- Protects a servo's lead where it leaves the case, and keeps a hand's pull off the solder joints.
- Lead: flat ribbon of three PVC-covered wires, each 1.25 mm, at 1.27 mm pitch.
- Datum: the case's outer face and the ribbon's centre line.
- The lead passes through a notch 3.2 mm high, 5.0 wide at its foot and 5.3 at its top, in a wall 1.6 mm thick. The notch is open until the case is closed. Its roof then covers only the outer 0.8 mm of the wall; behind that the notch is at least 3.9 mm high.
- Just inside, a circuit board lies 2.2 mm below the centre line on two rests. Its free end has no other fastening and must be kept from rattling.
- Free room inside: 5 mm from the outer face, 11 mm wide.
- The lead is bent by hand in any direction; indoor use.
- 200,000 a year.

A pull has to pass from the ribbon into the wall, so the boot must grip both. I mould it in soft TPU directly over the lead, where it bonds to the PVC.

The neck is 5.6 x 3.6 mm, larger than the notch both ways in the outer 0.8 mm of the wall. Closing the case squeezes it tight there; behind, it is squeezed in width only. A flange inside, 7.2 mm wide and 1.6 thick, can't come through the notch, and a collar of the same width stops the boot from being pushed in.

The flange also holds the board. It reaches 2.6 mm below the centre line, where the board lies at 2.2, so it is pressed by 0.4 mm and keeps the free end on its rests.

Outside, a sleeve tapers over 4.7 mm to 5.2 x 2.7 mm, so that the bend spreads along the lead. Its broad faces are slightly hollow. A fine seam runs down the narrow sides, on the mould's parting plane.

The model, in build123d:

```python
"""Cable boot. Moulded over the ribbon. Along x, with the case's outer face at x = 0."""

from build123d import *

edge_r = 0.3
seam_low = 7.8
board_t = 1
board_z = 3
board_top = board_z + board_t
boot_w, boot_t, boot_base, boot_l, boot_tip_w, boot_tip_t = 7.2, 3.6, 1.3, 4.7, 5.2, 2.7
boot_step, boot_r, boot_hollow, boot_seam_w, boot_seam_h = 0.15, 0.5, 0.2, 0.3, 0.08
boot_neck_w, boot_neck_l, boot_flange = 5.6, 1.65, 1.6
notch_h = 3.2
lead_z = seam_low - notch_h / 2
board_squeeze = 0.4  # the boot's soft flange presses the board onto the cover's two rests
boot_flange_t = 2 * (lead_z - board_top + board_squeeze)
wire_d, wire_pitch = 1.25, 1.27


def ribbon_section(x):
    """The three bonded wires, across x."""
    with BuildSketch(Plane.YZ.offset(x)) as sketch:
        with GridLocations(wire_pitch, 0, 3, 1):
            Circle(wire_d / 2)
        Rectangle(2 * wire_pitch, wire_d / 2)
    return sketch.sketch


root_w, root_t = boot_w - 2 * boot_step, boot_t - 2 * boot_step
with BuildPart() as boot:
    with BuildSketch(Plane.YZ):
        RectangleRounded(boot_w, boot_t, boot_r)
    extrude(amount=-boot_base)
    fillet(boot.faces().sort_by(Axis.X)[0].edges(), edge_r)
    # The sleeve tapers, with hollow broad faces and a seam down each narrow side
    for x, w, t in ((0, root_w, root_t), (-boot_l / 2, (root_w + boot_tip_w) / 2 + edge_r, (root_t + boot_tip_t) / 2 - boot_hollow), (-boot_l, boot_tip_w, boot_tip_t)):
        with BuildSketch(Plane.YZ.offset(x)):
            RectangleRounded(w, t, boot_r)
            Rectangle(w + 2 * boot_seam_h, boot_seam_w)
    loft()
    # Neck and flange
    Box(boot_neck_l, boot_neck_w, boot_t, align=(Align.MIN, Align.CENTER, Align.CENTER))
    with BuildSketch(Plane.YZ.offset(boot_neck_l)):
        RectangleRounded(boot_w, boot_flange_t, edge_r)
    extrude(amount=boot_flange)
    extrude(ribbon_section(-boot_l), boot_l + boot_neck_l + boot_flange, mode=Mode.SUBTRACT)

result = boot.part
```
